We need the middle of a motor's frame: it grips the stator, joins the two end covers and sheds about 41 W of winding loss when warm, plus the core's own, to still air. Datum: rear end face and shaft axis.

The stator core is 98.1 mm across and 55 long, and its front face stands at 73.5. It must stay tight up to 85 °C. A tab on it, 3.8 wide, reaches radius 50.5 at 45°. The rear cover's spigot is 97.97 × 3, the front flange's 95.97 × 3, and their joint faces are 90 apart. A 3 mm dowel enters 10 mm from the rear at (51.2, 12).

Four M5 screws on a 115 circle, at 58° and every 90°, clamp the covers with 4 kN each. M8 screw heads, 13 across, need a free way from the rear at 45° on a 126 circle. Stay within 110 square. Yearly need: 10,000.

Everything here except the bore and the dowel hole runs straight from end to end, so the part is an extrusion in 6063-T6, sawn, anodised black, then bored and faced, which leaves the joint faces bare to carry the earth.

The section repeats every quarter turn. Corner recesses leave the M8 heads free. Each side band, 73 wide, has three cooling grooves on one half and two on the other, where a wide land holds the M5 screw's way. Groove floors lie on a 104 circle, 3 mm outside the bore. The ways stay as extruded, so they are 5.8 wide to allow for stray, with 2 mm of wall to the nearest groove.

The bore is 98 for the stator, 0.1 under its core. Aluminium outgrows steel by about 0.07 at 85 °C, so the grip lasts. At 73.5 it steps down to 96, which gives the core a shoulder and the flange its register. Four 4 mm grooves reach radius 51, and one of them takes the tab.

The model, in CadQuery:

```python
"""Housing."""

import cadquery as cq

FRAME = 110
COVER_H = 22
HOUSING_L = 90
BAND_W = 73                     # raised band on each side
BAND_R = 3
RECESS_R = 7                    # root of the corner recesses
LEAD_IN = 0.5
TIE_PCD, TIE_OFFSET = 115, 13   # tie screws, so many degrees on from the mounting holes
TIE_ANGLE = 45 + TIE_OFFSET
PLAIN_W = 33
FIN_GROOVE_W, FIN_GROOVE_PITCH, FIN_GROOVES = 3.7, 7, 3
LAND_GROOVE_W, LAND_GROOVE_PITCH, LAND_GROOVES = 3.3, 5.8, 2    # on the side of the tie screw
TUBE_D = 104                    # the grooves' floors lie on it
FIN_R = 0.5
EXTRUDED_BORE, FRONT_BORE = 95, 96
TIE_WAY_D = 5.8                 # ISO 273 coarse clearance for M5, since the tie screws' ways stay as extruded
GUIDE_W, GUIDE_R, GUIDE_ANGLE = 4, 51, 45           # groove that clocks the stator
DOWEL_AT = (51.2, 12)
DOWEL_HOLE_D, DOWEL_HOLE = 3.2, 12                  # in the housing
SHEET_T, SHEETS = 0.5, 110
STACK_L = SHEET_T * SHEETS
Z_STACK = 40.5
STATOR_D = 98


def cross_corners(screw_side_r, fin_side_r):
    """The body's outline: four bands between four corner recesses."""
    side, band = FRAME / 2, BAND_W / 2
    quarter = [(side, -band, screw_side_r), (side, band, fin_side_r), (band, band, RECESS_R)]
    turns = [(1, 0), (0, 1), (-1, 0), (0, -1)]
    return [(x * c - y * s, x * s + y * c, r) for c, s in turns for x, y, r in quarter]


def housing_extrusion():
    """The extruded section. It repeats every quarter turn: a wide land over the tie screw, three fins opposite."""
    fin_grooves = [(FRAME / 2, PLAIN_W / 2 + FIN_GROOVE_W / 2 + k * FIN_GROOVE_PITCH) for k in range(FIN_GROOVES)]
    land_grooves = [(FRAME / 2, -PLAIN_W / 2 - LAND_GROOVE_W / 2 - k * LAND_GROOVE_PITCH) for k in range(LAND_GROOVES)]
    grooves = (
        cq.Workplane("XY")
        .pushPoints(fin_grooves).rect(FRAME / 2, FIN_GROOVE_W)
        .pushPoints(land_grooves).rect(FRAME / 2, LAND_GROOVE_W)
        .extrude(HOUSING_L)
        .cut(cq.Workplane("XY").circle(TUBE_D / 2).extrude(HOUSING_L))
    )

    corners = cross_corners(BAND_R, 2 * FIN_R)
    body = cq.Workplane("XY").polyline([(x, y) for x, y, _ in corners]).close().extrude(HOUSING_L)
    for k in range(4):
        body = body.cut(grooves.rotate((0, 0, 0), (0, 0, 1), 90 * k))

    # the grooves' edges all lie within the width of a band, the outline's corners at its ends
    body = (
        body.edges("|Z")
        .filter(lambda e: min(abs(e.Center().x), abs(e.Center().y)) < BAND_W / 2 - 0.01)
        .fillet(FIN_R)
    )
    for x, y, radius in corners:
        body = body.edges(cq.selectors.NearestToPointSelector((x, y, HOUSING_L / 2))).fillet(radius)

    bore = cq.Workplane("XY").circle(EXTRUDED_BORE / 2).extrude(HOUSING_L)
    guides = (
        cq.Workplane("XY")
        .polarArray(GUIDE_R - GUIDE_W, GUIDE_ANGLE, 360, 4)
        .rect(2 * GUIDE_W, GUIDE_W)
        .extrude(HOUSING_L)
        .edges("|Z").fillet(FIN_R)
    )
    tie_ways = (
        cq.Workplane("XY")
        .polarArray(TIE_PCD / 2, TIE_ANGLE, 360, 4)
        .circle(TIE_WAY_D / 2)
        .extrude(HOUSING_L)
    )
    return body.cut(bore).cut(guides).cut(tie_ways)


def housing_bore():
    """The bored contour from the rear: the stator's seat, its shoulder, and the flange's register."""
    seat, front, shoulder = STATOR_D / 2, FRONT_BORE / 2, Z_STACK + STACK_L - COVER_H
    return [(seat + LEAD_IN, 0), (seat, LEAD_IN), (seat, shoulder), (front, shoulder), (front, HOUSING_L - LEAD_IN), (front + LEAD_IN, HOUSING_L)]


def make_housing():
    bored = (
        cq.Workplane("XZ")
        .polyline([(0, 0), *housing_bore(), (0, HOUSING_L)])
        .close()
        .revolve(360, (0, 0, 0), (0, 1, 0))
    )
    return (
        housing_extrusion()
        .cut(bored)
        .faces("<Z").workplane(origin=(*DOWEL_AT, 0))
        .cskHole(DOWEL_HOLE_D, DOWEL_HOLE_D + 2 * LEAD_IN, 90, depth=DOWEL_HOLE)
    )


result = make_housing()
```
